- One of four number wheels on a combination lock; 800,000 a year.
- Turned by a finger, it drives a clutch inside it. Datum: the wheel's axis.
- Clutch: 20.5 mm across, with ten lugs 36° apart. Each lug is a 1.35 mm radius centred 9.45 mm from the axis, at most 5.2 mm long.
- The owner slides the wheel off over an 18.8 mm head and refits it in any of ten positions.
- Wheels sit at 7 mm pitch between two fixed housings. The five gaps can gather into one, which should not pass 0.3 mm.
- Ten places for digits are needed, and grip for a wet finger.
- Maximum radius 15 mm.
- A locked object may press on one wheel with 3 kN.
- It hangs outdoors in rain.

Ten equal positions call for ten identical grooves inside, and at this volume they are best die cast, here in zinc painted black. The mould parts through the middle, with 1° of draft each way. Both ends have a lead-in 0.9 mm long, so the wheel finds the lugs easily.

Ten raised pads, 25 mm across and 5 mm wide, give grip and a place for each digit. A groove lies under every pad, so the wall there is 1.55 mm at mid-width; between the pads the body is 23.5 mm across. The bore is 20.8 mm, and each groove leaves 0.15 mm round its lug.

The wheel is 6.9 mm wide, which makes each gap 0.1 mm. With 20 µm of paint per face it becomes 0.06 mm, and five make 0.3 mm. That only just meets the limit, so loose castings will exceed it.

The model, in CadQuery:

```python
"""Dial. Ten digit pads outside, ten grooves inside; drafted both ways from the middle."""

from math import radians, sqrt, tan
import cadquery as cq

DIGITS = 10
PITCH = 7
DIAL_D, DIAL_GAP, TICK = 23.5, 0.1, 0.4  # paint closes each gap to 0.06
PAD_D, PAD_W, PAD_ARC = 25, 5, 24
DIAL_BORE, GROOVE_R, GROOVE_DEPTH = 20.8, 1.5, 0.55  # one groove under each pad
LEAD_L, LEAD_H = 0.9, 0.4  # lead-in of the dials' bores and the clutches' lugs
DRAFT = 1
EDGE = 0.3
SLOPE = tan(radians(DRAFT))
GROOVE_AT = DIAL_BORE / 2 + GROOVE_DEPTH - GROOVE_R

half, foot = (PITCH - DIAL_GAP) / 2, DIAL_D / 2 - EDGE
pad = (
    cq.Workplane("XZ")
    .polyline([(foot, 0), (PAD_D / 2, 0), (PAD_D / 2 - PAD_W / 2 * SLOPE, PAD_W / 2), (foot, PAD_W / 2 + EDGE)])
    .close()
    .revolve(PAD_ARC, (0, 0, 0), (0, 1, 0))
    .rotate((0, 0, 0), (0, 0, 1), -PAD_ARC / 2)
    .faces(">X")
    .edges("not <Z")
    .chamfer(EDGE)
)
pads = cq.Workplane("XY").polarArray(0, 90, 360, DIGITS).eachpoint(lambda loc: pad.val().moved(loc))

groove = cq.Solid.makeCone(GROOVE_R, GROOVE_R + half * SLOPE, half)
turn = cq.Location(cq.Vector(0, 0, 0), cq.Vector(0, 0, 1), 180)
grooves = (
    cq.Workplane("XY")
    .polarArray(GROOVE_AT, 90, 360, DIGITS)
    .eachpoint(lambda loc: groove.moved(loc * turn))
)

# ticks between the pads
ticks = (
    cq.Workplane("XY")
    .polarArray(DIAL_D / 2, 0, 360, DIGITS)
    .polygon(4, TICK * sqrt(2))
    .extrude(half)
)

# lead-in
lead_in = cq.Workplane(
    obj=cq.Solid.makeCone(DIAL_BORE / 2, DIAL_BORE / 2 + LEAD_H, LEAD_L, cq.Vector(0, 0, half - LEAD_L))
)

dial = (
    cq.Workplane("XZ")
    .polyline([
        (DIAL_BORE / 2, 0),
        (DIAL_D / 2, 0),
        (DIAL_D / 2 - half * SLOPE, half),
        (DIAL_BORE / 2 + half * SLOPE, half),
    ])
    .close()
    .revolve(360, (0, 0, 0), (0, 1, 0))
    .cut(grooves)
    .cut(ticks)
    .cut(lead_in)
    .union(pads)
    .mirror("XY", union=True)
)

result = dial
```
